- Anchors the inner end of a fixed wheel axle in a mower's plastic body and keeps it from turning.
- Datum: the axle's centreline and the point where the axle begins to taper up to 15 mm, measured inward.
- Axle: 14 mm, with a flat on top 5.8 mm from the centre. A clip groove begins 20 mm from the taper; the part fills the space between taper and clip.
- Body: four bosses, tops 6 mm below the centreline, at ±23 mm to the sides and 4.5 and 15.5 mm inward. They take 4.2 mm thread-forming screws from above. A saddle of 12 mm radius lies below the axle.
- The axle slides in after the part is in place, with a 12 mm cable plug leading.
- Load: 6 N m of twist; about 100 N downward at rest, three times that over kerbs.
- Damp. 200,000 a year.

Twist is the main load. Over screws 46 mm apart, 6 N m gives 130 N on each side, shared by two screws. The section is a round of 11.5 mm radius with two flat ears, 60 mm across and 6 mm thick, which rest on the bosses. It clears the saddle by 0.5 mm.

That section is the same over the full 19.8 mm, so the part can be pressed and sintered along the axle, keyed bore included. At this number it is far cheaper than milling from bar. Steel keeps the flat's edge from wearing the bore. The space between taper and clip is 20 mm, but pressing holds the part's length only to about 0.1 mm, so at a full 20 mm many parts would keep the clip out of its groove. The inner end is therefore drawn back by 0.2 mm, to a length of 19.8 mm: the longest parts, at 19.9 mm, still let the clip in. This leaves the axle 0.1 to 0.3 mm of end play, which the set screw holds still.

The bore is 14.1 mm, its flat 5.85 mm from the centre; the plug passes, and a chamfer at the outer end leads the axle in. The play that remains is taken up by an M4 set screw, tapped through the top onto the flat. It and the four 4.8 mm screw holes run across the pressing direction, so they are drilled. A zinc-flake coat keeps rust off.

The part in FreeCAD (millimetres):

```python
"""Axle block. Its screws are tightened once the axle has lined it up; a set screw on the axle's flat takes up the play.
y is up, and z runs outward along the axle's centreline; the brief's datum, where the taper begins, lies at z = -27."""

import FreeCAD as App
import Part
from FreeCAD import Vector

LARGE = (4.2, 16, 3.35, 4.8, 8.8)
SHELL_END = 58
END_PLAY = 0.2
AXLE_STEPS = [(14, -27), (15, 9), (19, 21), (12, 30), (10, SHELL_END - END_PLAY), (8, SHELL_END + 7)]
BLOCK_FLAT = 5.8
BLOCK_IN, BLOCK_OUT, BLOCK_R, BLOCK_EAR, BLOCK_SCREWS = -47, -27, 11.5, 6, [(x, z) for x in (-23, 23) for z in (-42.5, -31.5)]
BLOCK_MIDDLE = (BLOCK_IN + BLOCK_OUT) / 2
BLOCK_PLAY = 0.2  # between the block and the clip at BLOCK_IN: pressing holds the block's length only to about 0.1


def box(u0, u1, v0, v1, height):
    return Part.makePolygon([Vector(u0, v0, height), Vector(u1, v0, height), Vector(u1, v1, height), Vector(u0, v1, height), Vector(u0, v0, height)])


def d_section(d, flat, start, end):
    """A round with one flat, which faces +y."""
    pin = Part.makeCylinder(d / 2, end - start, Vector(0, 0, start))
    return pin.common(Part.makeBox(2 * d, d + flat, end - start, Vector(-d, -d, start)))


def d_mouth(d, flat, face):
    """The lead-in of a sintered bore with one flat, from the face at this height. It ends in a land, so that the punch has no feather edge."""
    depth, land = 0.5, 0.15
    cone = Part.makeCone(d / 2 + land, d / 2 + land + depth, depth, Vector(0, 0, face - depth))
    near_end = box(-d, d, -d, flat + depth + land, face)
    far_end = box(-d + depth, d - depth, -d + depth, flat + land, face - depth)
    return cone.common(Part.makeLoft([near_end, far_end], True, True))


def make_block_blank():
    ear = 30
    start = BLOCK_IN + BLOCK_PLAY
    length = BLOCK_OUT - start
    ears = Part.makeBox(2 * ear, BLOCK_EAR, length, Vector(-ear, -BLOCK_EAR, start))
    corners = [e for e in ears.Edges if e.BoundBox.ZLength > length / 2]
    ears = ears.makeFillet(1.5, corners)
    blank = Part.makeCylinder(BLOCK_R, length, Vector(0, 0, start)).fuse(ears).removeSplitter()

    bore = AXLE_STEPS[0][0] + 0.1, BLOCK_FLAT + 0.05
    blank = blank.cut(d_section(*bore, BLOCK_IN - 1, BLOCK_OUT + 1))
    return blank.cut(d_mouth(*bore, BLOCK_OUT))


block = make_block_blank()
block = block.cut(Part.makeCylinder(4 / 2, BLOCK_R + 1, Vector(0, 0, BLOCK_MIDDLE), Vector(0, 1, 0)))
for x, z in BLOCK_SCREWS:
    block = block.cut(Part.makeCylinder(LARGE[3] / 2, 8, Vector(x, 1, z), Vector(0, -1, 0)))

result = block
Part.show(result)
```
